One of a robot's two wafer blades hangs from an arm-like bar, so that the other blade's wafer can pass below. Positions count from the wrist's axis, with the blade pointing to -y. A post carries the bar at x = -94 to -84, y = -29.5 to -2.5, with M3 threads at (-89, -24.5) and (-89, -7.5) and a 2.5 mm vacuum hole between them at y = -16, with an O-ring sunk in the post's top round it. The blade, 40 mm wide and 2 thick, lies under the bar on x = 39, its rear edge at y = 1 and the corners there rounded by 3.5. Its port is at (39, -16), with four M2.5 screws 14 mm to each side and 8 ahead and behind. The load is 30 N, centred up to 190 mm ahead of the port. The bar must bring suction to the port; 300 a year.

The bar spans 123 mm from the post to the blade's centre line, so sag matters more than strength. I mill it from 6061 plate, 155 mm long, 27 wide and 8 thick. At the post, where a step leaves 7.5 mm of thickness, the stress is 30 × 123 / 226 mm³ = 16 N/mm², and the bar alone bends about 0.25 mm. The load's lead also twists it with 5.7 N m, which lowers the load by over 1 mm.

The blade end widens to 44 × 33.5 mm. A seat 40.1 wide and 2 deep, cut from below, leaves 1.95 mm rails that keep the blade straight within about 0.2°. A seat of 40 would be no wider than the blade, which might jam in it, so I give it 0.1 of play. At the other end a 0.5 mm step squares the bar against the post.

The suction runs inside the bar: a duct 2.7 wide and 2 deep, milled from above along y = -16, with a shallow rebate for a strip bonded flush over it. Holes of 2.5 mm lead down at both ends, and the blade's port has a seat for an O-ring.

CAD program (FreeCAD, mm):

```python
"""Bracket bar."""

import math
import FreeCAD as App
import Part
from FreeCAD import Vector


def corners(x, y, centre=(0, 0)):
    return [(centre[0] + i * x, centre[1] + j * y) for i in (1, -1) for j in (1, -1)]


def shifted(points, x, y=0):
    return [(a + x, b + y) for a, b in points]


CLEARANCE = {2.5: 2.9, 3: 3.4, 4: 4.5, 5: 5.5, 6: 6.6}
COUNTERBORE = {3: 6.2, 4: 8, 5: 9.5, 6: 11}
PLAY = 0.04  # between the step and the post
SHOULDER_X = 39
FOIL_T = 0.5
WRIST_HUB_D = 59
FRONT = -WRIST_HUB_D / 2
MOUNT_BACK = 4
MOUNT_W = 44
BLADE_W = 40
BLADE_PLAY = 0.1  # in the seat's width, so that the blade goes in
BLADE_T = 2
BLADE_BACK, PORT_Y, BLADE_SCREWS = 1, -16, corners(14, 8, (0, -16))
BAR_T = 8
BRACKET_X, BRACKET_POST_T, BRACKET_W, BAR_REBATE = -94, 10, 27, 0.5
BRACKET_PORT = (BRACKET_X + BRACKET_POST_T / 2, PORT_Y)
BRACKET_SCREWS = [(BRACKET_PORT[0], PORT_Y + y) for y in (-8.5, 8.5)]
DUCT_W, DUCT_H, PORT_D, SEAL_D, SEAL_DEPTH = 2.7, 2, 2.5, 5.9, 1.2  # the seats grip an O-ring 3 x 1.5, and squeeze it by a fifth
THIN_STRIP = (6.5, FOIL_T)
BAR_DUCT = [BRACKET_PORT, (SHOULDER_X, PORT_Y)]
UP, DOWN = Vector(0, 0, 1), Vector(0, 0, -1)


def block(x0, x1, y0, y1, z0, z1):
    return Part.makeBox(x1 - x0, y1 - y0, z1 - z0, Vector(x0, y0, z0))


def holes(points, level, d, depth, way):
    """Cylinders that start at that level and go that way."""
    return [Part.makeCylinder(d / 2, depth, Vector(x, y, level), way) for x, y in points]


def cleared(points, level, m, depth, sunk, way):
    return holes(points, level, CLEARANCE[m], depth, way) + holes(points, level, COUNTERBORE[m], sunk, way)


def track(line, width, z0, z1):
    """A strip with round ends along a line parallel to x."""
    (x0, y), (x1, _) = line
    r = width / 2
    a, b = Vector(x0, y - r, z0), Vector(x1, y - r, z0)
    c, d = Vector(x1, y + r, z0), Vector(x0, y + r, z0)
    outline = Part.Wire([
        Part.LineSegment(a, b).toShape(),
        Part.Arc(b, Vector(x1 + r, y, z0), c).toShape(),
        Part.LineSegment(c, d).toShape(),
        Part.Arc(d, Vector(x0 - r, y, z0), a).toShape(),
    ])
    return Part.Face(outline).extrude(Vector(0, 0, z1 - z0))


def duct(line, strip, level):
    """A vacuum duct, and the rebate for the bonded strip that closes it flush with level."""
    width, t = strip
    return [track(line, width + 0.3, level - t, level), track(line, DUCT_W, level - t - DUCT_H, level)]


def blade_seat(x):
    w = BLADE_W + BLADE_PLAY
    seat = block(x - w / 2, x + w / 2, BLADE_BACK - WRIST_HUB_D, BLADE_BACK, 0, BLADE_T)
    return seat.makeFillet(3.5, [e for e in seat.Edges if e.BoundBox.ZLength > BLADE_T / 2])


start, end, back = SHOULDER_X - MOUNT_W / 2, SHOULDER_X + MOUNT_W / 2, FRONT + BRACKET_W

# plan, with the inner corner rounded
r = 3.5
arc_start, arc_end = Vector(start, back + r, 0), Vector(start - r, back, 0)
arc_mid = Vector(start - r + r * math.cos(math.pi / 4), back + r - r * math.sin(math.pi / 4), 0)
plan = Part.Wire([
    *Part.makePolygon([
        arc_end,
        Vector(BRACKET_X, back, 0),
        Vector(BRACKET_X, FRONT, 0),
        Vector(end, FRONT, 0),
        Vector(end, MOUNT_BACK, 0),
        Vector(start, MOUNT_BACK, 0),
        arc_start,
    ]).Edges,
    Part.Arc(arc_start, arc_mid, arc_end).toShape(),
])
bar = Part.Face(plan).extrude(Vector(0, 0, BAR_T))

cuts = [block(BRACKET_X, BRACKET_X + BRACKET_POST_T + PLAY, FRONT, back, 0, BAR_REBATE)]
cuts.append(blade_seat(SHOULDER_X))
cuts += duct(BAR_DUCT, THIN_STRIP, BAR_T)
cuts += holes(BAR_DUCT[:1], BAR_REBATE, PORT_D, BAR_T - BAR_REBATE - FOIL_T - DUCT_H, UP)
cuts += holes(BAR_DUCT[1:], BLADE_T, PORT_D, BAR_T - BLADE_T - FOIL_T - DUCT_H, UP)
cuts += holes(BAR_DUCT[1:], BLADE_T, SEAL_D, SEAL_DEPTH, UP)
cuts += holes(shifted(BLADE_SCREWS, SHOULDER_X), BLADE_T, 2.5, BAR_T - BLADE_T, UP)
cuts += cleared(BRACKET_SCREWS, BAR_T, 3, BAR_T - BAR_REBATE, 3.2, DOWN)
for tool in cuts:
    bar = bar.cut(tool)

result = bar.removeSplitter()
Part.show(result)
```
